Each end of a travelling beam is an aluminium block with a half-round nose of 57.5 mm radius and 56 mm height, centred on an upright gripper axis. The nose can run into the chamber's steel wall at up to 0.45 m/s, as the beam turns, with 8 kg behind it, and it needs something to take the knock and spare both surfaces. Cutter run-outs in the block's sides reach 5 mm outward of the gripper axis and must stay free. The surroundings are wet and radioactive, everything is wiped clean after use, and ten pieces a year are wanted.

The knock is small: half of 8 kg × (0.45 m/s)² is 0.8 J. A solid plastic rim is enough, and unlike foam it wipes clean. I choose acetal, which takes up little water and mills well from plate; ten a year don't justify a mould. Radiation is its weak side: it turns brittle from about 10 kGy. At some 0.1 Gy/h, as is usual in a steam generator's chamber, that takes 100,000 hours, so it doesn't rule acetal out.

The rim follows the nose and is 8 mm thick, 65.5 mm in outer radius and 32 mm high. It begins 5 mm outward of the gripper axis, where the run-outs end. Its sides are cut flat at 61 mm from the middle, so the tips thin to under 4 mm and hardly widen the beam.

Two M3 screws stand 58° either side of straight ahead. Their counterbores leave 4 mm of acetal under the heads, and the heads lie 1 mm below the surface, so plastic touches the wall first. The counterbores point at the gripper axis and are made on an angle plate.

The model, in build123d:

```python
"""End bumper. The origin lies on the gripper axis, 198 mm above the block's top; X points outward along the beam, Z up."""

import math
from dataclasses import dataclass, replace
from build123d import *

PITCH = 25.4
BEAM_SPAN = 24 * PITCH
CLEARANCE = {2: 2.4, 2.5: 2.9, 3: 3.4, 4: 4.5, 5: 5.5, 6: 6.6}
CAP_HEAD = {2: 3.8, 2.5: 4.5, 3: 5.5, 4: 7, 5: 8.5, 6: 10}
BEAM_Z, BEAM_WIDTH = -225, 115
RAIL_LENGTH = 615.6
END_BUMPER_R, END_BUMPER_Z = 65.5, (-240, -208)
CUT = Mode.SUBTRACT


def polar(r, angle, centre=(0, 0)):
    return centre[0] + r * math.cos(math.radians(angle)), centre[1] + r * math.sin(math.radians(angle))


def disc(d, *points):
    with BuildSketch() as s:
        with Locations(*(points or [(0, 0)])):
            Circle(d / 2)
    return s.sketch


def outline(*corners):
    """A closed outline through (x, y) or (x, y, corner radius)."""
    if sum(a[0] * b[1] - b[0] * a[1] for a, b in zip(corners, corners[1:] + corners[:1])) < 0:
        corners = corners[::-1]
    with BuildSketch() as s:
        Polygon(*[c[:2] for c in corners], align=None)
        for c in corners:
            if len(c) > 2 and c[2]:
                fillet(s.vertices().sort_by_distance((c[0], c[1], 0))[0], c[2])
    return s.sketch


def rect(x0, x1, y0, y1, r=0):
    return outline((x0, y0, r), (x1, y0, r), (x1, y1, r), (x0, y1, r))


def pad(sketch, low, high, mode=Mode.ADD, along="Z"):
    """Extrudes a sketch; along X it is drawn in (y, z), along Y in (x, z)."""
    plane = {"Z": Plane.XY.offset(low), "X": Plane.YZ.offset(low), "Y": Plane.XZ.offset(-high)}[along]
    extrude((plane * sketch).faces(), high - low, dir=plane.z_dir, mode=mode)


def half_section(points):
    """(diameter, z) or (diameter, z, chamfer), once round the section."""
    corners = []
    for before, p, after in zip(points[-1:] + points[:-1], points, points[1:] + points[:1]):
        here = Vector(p[0] / 2, p[1])
        ends = [here + (Vector(q[0] / 2, q[1]) - here).normalized() * p[2] for q in (before, after)] if len(p) > 2 else [here]
        corners += [(v.X, v.Y) for v in ends]
    return Plane.XZ * outline(*corners)


def turn(*points, at=Location(), mode=Mode.ADD):
    revolve((at * half_section(points)).faces(), Axis(at), mode=mode)


def seat(point, way):
    """The place of a hole's mouth or a screw's head; way points out of the hole."""
    return Location(Plane(point, z_dir=way))


def radial(r, angle, z, centre=(0, 0)):
    return seat((*polar(r, angle, centre), z), (*polar(1, angle), 0))


def hole(places, *wall):
    """Holes whose wall runs through (diameter, depth) from each seat."""
    with BuildPart(mode=Mode.PRIVATE) as tool:
        turn((0, -wall[0][1]), *[(d, -depth) for d, depth in wall], (0, -wall[-1][1]))
    add([place * tool.part.solid() for place in places], mode=CUT)


def drill(places, d, depth, above=0):
    hole(places, (d, -above), (d, depth))


@dataclass(frozen=True)
class Bolts:
    """A set of stainless screws: standard, size, length, the thickness that they clamp, and their seats."""
    standard: str
    d: float
    length: float
    grip: float
    places: list

    name = property(lambda b: f"{b.standard} M{b.d:g}x{b.length:g}")

    def moved(self, *frames):
        return replace(self, places=[frame * place for frame in frames for place in self.places])


def clear(bolts, sunk=0):
    """Clearance holes, with their countersinks, or counterbores that are sunk so deep."""
    d, head = CLEARANCE[bolts.d], CAP_HEAD[bolts.d] + 1
    if bolts.standard == FLAT:
        head = 2.24 * bolts.d
        hole(bolts.places, (head, 0), (d, (head - d) / 2), (d, bolts.grip + 0.5))
    elif sunk:
        hole(bolts.places, (head, -sunk), (head, 0), (d, 0), (d, bolts.grip + 0.5))
    else:
        drill(bolts.places, d, bolts.grip + 0.5)


CAP = "ISO4762"
FLAT = "ISO10642"
HALF_BEAM = BEAM_WIDTH / 2
RAIL_END = (RAIL_LENGTH - BEAM_SPAN) / 2
end_bumper_bolts = Bolts(CAP, 3, 10, 4, [radial(HALF_BEAM + 4, a, BEAM_Z) for a in (-58, 58)])

with BuildPart() as p:
    pad((disc(2 * END_BUMPER_R) & rect(RAIL_END + 2, 100, -61, 61)) - disc(BEAM_WIDTH), *END_BUMPER_Z)
    clear(end_bumper_bolts, sunk=5)

result = p.part
```
